- Datum: the axis of a fixed journal, 5.5 mm in diameter, between two 11 mm shoulders. The journal belongs to a closed ring and has no free end.
- This link takes up to 7 mm of the journal's length; another link has the rest. It must swing and rock freely there.
- At the far end it hooks a mating link's closed loop of 3.2 mm round wire, 4.8 mm wide inside. That loop stands square to the journal's axis. The two bear on each other 87 mm from the datum and must fold freely.
- Its job is to be the longer half of a jointed snaffle mouthpiece, with the ridged feel of twisted wire, 6 to 8 mm thick between its ends.
- Worst pull: 300 N end to end, without permanent set.
- It lives in saliva and rain and is chewed. It may not rust, chip or show the tongue a sharp end.
- 6,000 are needed a year.

Because the journal has no free end, the link has to close round it. One 3.2 mm wire is folded at its middle, twisted, and its two tails are curled round the journal in opposite directions. The eyes' 6.3 mm bore gives 0.8 mm of play, and the pair is 6.5 mm wide. Each tail wraps 303 degrees, until its rounded tip meets its own strand.

Evenly shared, the pull puts 150 N on each eye: 150 × 4.75 / 3.22 = 221 MPa, or about 315 MPa with the tight curve and direct tension. Lightly drawn stainless 304, bought at a yield of 355 MPa, holds that without plating; an uneven share needs a test.

The legs make 5.8 left-handed turns at a 12.2 mm pitch, long enough that the strands don't crush each other. That count puts the inside of the loop's nose at 87 mm and lays the loop, 4.8 mm wide inside, nearly parallel to the journal, across its mate.

The model, in CadQuery:

```python
"""Long link."""

from math import atan2, cos, pi, radians, sin
import cadquery as cq

JOURNAL_D = 5.5  # under the eyes
WIRE_D = 3.2
TIP_FILLET = 0.8
STRAND_GAP = 0.1
PITCH = 12.2  # left-handed
LONG_TURNS, LONG_LOOP = 5.8, 10.5  # its loop lies flat
LOOP_BORE = 4.8
EYE_BORE = JOURNAL_D + 0.8  # sized from outside by the closing die
EYE_WRAP = 303  # each tip is closed down onto its own strand, at the root of the twist
TWIST_R = (WIRE_D + STRAND_GAP) / 2
LOOP_R = (LOOP_BORE + WIRE_D) / 2
EYE_R = (EYE_BORE + WIRE_D) / 2
LAY = atan2(2 * pi * TWIST_R, PITCH)  # a strand's slope against the link's axis
TWIST_START = EYE_R / sin(LAY)


def folded(leg):
    """A whole wire from one leg: the other leg is the same, turned half round X."""
    other = [edge.rotate(cq.Vector(0, 0, 0), cq.Vector(1, 0, 0), 180) for edge in reversed(leg)]
    return cq.Wire.assembleEdges([*leg, *other])


def eye_point(angle):
    """A point of the eye's centre line, so many degrees round from the root of the twist."""
    a = pi / 2 - LAY + radians(angle)
    return cq.Vector(EYE_R * cos(a), TWIST_R, EYE_R * sin(a))


def link_path(turns, loop_length):
    """A link's centre line: the eyes lie about Y at the origin, the twist runs along +X to the loop."""
    twist_plane = cq.Plane.named("YZ", origin=(TWIST_START, 0, 0))
    helix = (
        cq.Wire.makeHelix(PITCH, turns * PITCH, TWIST_R, lefthand=True)
        .moved(twist_plane.location)
        .Edges()[0]
    )
    neck, heading = helix.endPoint(), helix.tangentAt(1)
    # Half the loop, in its own plane: a flank arc from the neck, tangent to the nose arc at the apex
    apex = cq.Vector(neck.x + loop_length, 0, 0)
    normal = heading.cross(apex - neck).normalized()
    across = cq.Vector(1, 0, 0).cross(normal).normalized()
    centre = apex + across.cross(normal) * LOOP_R
    inward, chord = normal.cross(heading), centre - neck
    flank_r = (chord.Length**2 - LOOP_R**2) / (2 * (chord.dot(inward) - LOOP_R))
    knee = centre + (chord - inward * flank_r).normalized() * LOOP_R
    eye = cq.Edge.makeThreePointArc(*[eye_point(angle) for angle in (EYE_WRAP, EYE_WRAP / 2, 0)])
    root = cq.Edge.makeLine(eye_point(0), helix.startPoint())
    flank = cq.Edge.makeTangentArc(neck, heading, knee)
    nose = cq.Edge.makeTangentArc(apex, across, knee)
    return folded([eye, root, helix, flank, nose])


path = link_path(LONG_TURNS, LONG_LOOP)

wire = (
    cq.Workplane(cq.Plane(origin=path.positionAt(0), normal=path.tangentAt(0)))
    .circle(WIRE_D / 2)
    .sweep(path, transition="transformed")
)

result = wire.faces("%PLANE").edges().fillet(TIP_FILLET)
```
